Job: cover the back of a robot's right hand, 40 a year. It takes knocks from shelves but no working load.

Heights are measured down from the wrist adapter's lower edge, which is 52 mm across. Depths are measured from the plane where your cover meets the palm's cover. The metal frame's back lies 7 mm deep, with screw heads up to 2 mm high on it. Its side edges are 42 mm either side of the middle, and have M2 threads 5 mm deep from the plane, at heights 65 and 92.

The finger knuckles, 16 mm wide, are centred at heights 114, 120, 114 and 107; sideways they lie 32 and 10.7 mm from the middle on the thumb's side, then 10.7 and 32 mm on the other. The knuckles reach 11 mm deep, and the fingers' roots, which turn in them, 12.3 mm. The thumb needs everything free from 13 mm outward between heights 7 and 44. A contrasting insert, 24 mm wide with 10 mm corners, fills the middle from the top down to 40. Keep within 25 mm of depth and 100 mm of width.

A thin, curved shell with several cut-outs, 40 times a year: printing in PA12 powder suits it, since a mould would serve few parts and the other hand would need its own.

The wall is 1.8 mm. The outside swells from 15.5 mm deep near the fingers to 19 mm at the wrist, so the screw heads on the frame and the fingers' roots stay clear. It is 90 mm wide at most and narrows to 48 mm under the adapter, with a 1 mm gap there.

The lower edge is stepped and ends 4 mm below each knuckle's centre, so that the fingers' roots stay covered from behind. The thumb's side is cut out as asked, with 6 mm corners. That leaves a strip only 1 mm wide beside the insert's opening, so the insert is bonded in to support it. An opening of exactly the insert's size would leave no room for glue, paint or the printer's spread, and a tight insert could break the strip. So the opening is 24.4 mm wide and reaches down to 40.2, which gives the glue 0.2 mm at each edge. The extra width all lies on the side away from the thumb, since the strip has none to spare; the insert sits 0.2 mm off the middle. The glued edges stay unpainted, and an insert that is still tight is sanded, never forced in.

Four M2 screws enter from the sides, where they don't show on the back. Small posts inside rest on the frame's edges, and 1.2 mm of nylon lies under each head. The cover stops 0.2 mm short of the meeting plane.

The part in CadQuery (millimetres):

```python
"""Hand back right."""

import math
import cadquery as cq

PALM_ROWS = ((-126, 15.5, -44, 44, 6), (-95, 16, -45, 45, 6), (-55, 17, -45, 44, 5), (-35, 17, -41, 41, 4), (-18, 18, -32, 33, 3), (-1, 19, -24, 24, 2.3))
SEAM = 0.4  # between two covers of one link
CLEAR = 2.4  # ISO 273, medium
CAP_HEAD = 3.8  # ISO 4762


def polar(r, angle):
    return r * math.cos(math.radians(angle)), r * math.sin(math.radians(angle))


def circle_of(diameter, count, start=0):
    return [polar(diameter / 2, start + 360 * k / count) for k in range(count)]


def panel(u0, u1, v0, v1, radius=0):
    """A block along x, through the whole hand; u is y and v is z."""
    block = cq.Workplane("YZ").center((u0 + u1) / 2, (v0 + v1) / 2).rect(u1 - u0, v1 - v0).extrude(30, both=True)
    return block.edges("|X").fillet(radius) if radius else block


def pegs(centres, diameter, way, start, end):
    """Cylinders along y at (x, z) centres, on the side that way (-1 or 1) gives."""
    return cq.Workplane("XZ", origin=(0, way * start, 0)).pushPoints(centres).circle(diameter / 2).extrude(-way * (end - start))


def even(rows, count):
    """Rows at even steps, on curves that pass through the given ones and never overshoot them."""
    steps = [math.hypot(b[0] - a[0], max(abs(v - u) for u, v in zip(a[1:4], b[1:4]))) for a, b in zip(rows, rows[1:])]
    rates = [[(v - u) / h for u, v in zip(a, b)] for a, b, h in zip(rows, rows[1:], steps)]
    slopes = [rates[0], *([2 * p * q / (p + q) if p * q > 0 else 0 for p, q in zip(a, b)] for a, b in zip(rates, rates[1:])), rates[-1]]
    out = []
    for i in range(count):
        s, k = i * sum(steps) / (count - 1), 0
        while k < len(steps) - 1 and s > steps[k]:
            s, k = s - steps[k], k + 1
        t, h = s / steps[k], steps[k]
        out.append([(1 + 2 * t) * (1 - t) ** 2 * a + t * (1 - t) ** 2 * h * p + t * t * (3 - 2 * t) * b + t * t * (t - 1) * h * q
                    for a, b, p, q in zip(rows[k], rows[k + 1], slopes[k], slopes[k + 1])])
    return out


def section(z, half, front, back, fullness, count=24):
    points = []
    for c, s in circle_of(2, count, 60):
        r = (abs(c) ** fullness + abs(s) ** fullness) ** (-1 / fullness)
        points.append(cq.Vector(half * r * c, (front + back) / 2 + (back - front) / 2 * r * s, z))
    return points


def skin(rows, wall=0):
    """A smooth solid through the rows. With a wall it is the room inside, which runs out at each end."""
    net = [section(*row) for row in even(rows, 2 * len(rows))]
    wires = []
    for i, points in enumerate(net):
        below, above = net[max(i - 1, 0)], net[min(i + 1, len(net) - 1)]
        moved = [p - (points[(k + 1) % len(points)] - points[k - 1]).cross(above[k] - below[k]).normalized() * wall for k, p in enumerate(points)]
        if wall and i in (0, len(net) - 1):
            way = 1 if i else -1
            moved = [cq.Vector(p.x, p.y, points[0].z + way * 0.3) for p in moved]
        edge = cq.Edge.makeSpline(moved, periodic=True, parameters=list(range(len(moved) + 1)))
        wires.append(cq.Wire.assembleEdges([edge]))
    return cq.Workplane(obj=cq.Solid.makeLoft(wires))


KNUCKLES = {"index": (-32, -114), "middle": (-10.7, -120), "ring": (10.7, -114), "little": (32, -107)}
PALM_RAIL = 42
PALM_WALL = 1.8
PALM_SCREWS = [(-5, -65), (-5, -92)]
GLUE_GAP = 0.2  # at each glued edge of the insert, which is 24 wide with 10 mm corners
HAND_OPENING = (-12, 12 + 2 * GLUE_GAP, -40 - GLUE_GAP, 20, 10 + GLUE_GAP)  # widened away from the thumb only, where the strip is thin

# the room inside, with posts left standing for the screws
room = skin(PALM_ROWS, PALM_WALL)
for way in (-1, 1):
    room = room.cut(pegs(PALM_SCREWS, 7.5, way, PALM_RAIL, 200))

# the back half of the shell
cover = skin(PALM_ROWS).cut(room)
cover = cover.intersect(cq.Workplane("YZ").workplane(offset=-SEAM / 2).rect(1000, 1000).extrude(-500))

cover = cover.cut(panel(-60, -13, -44, -7, 6))  # for the thumb
for y, z in KNUCKLES.values():
    cover = cover.cut(panel(y - 10.8 - 10 * (y < -20), y + 10.8 + 10 * (y > 20), -140, z - 4))

# a clearance hole and a counterbore at each place where a head bears
seat = PALM_RAIL + 1.2
for way in (-1, 1):
    cover = cover.cut(pegs(PALM_SCREWS, CLEAR, way, seat - 2.2, seat + 1))
    cover = cover.cut(pegs(PALM_SCREWS, CAP_HEAD + 0.9, way, seat, seat + 5))

cover = cover.cut(panel(*HAND_OPENING))

result = cover
```
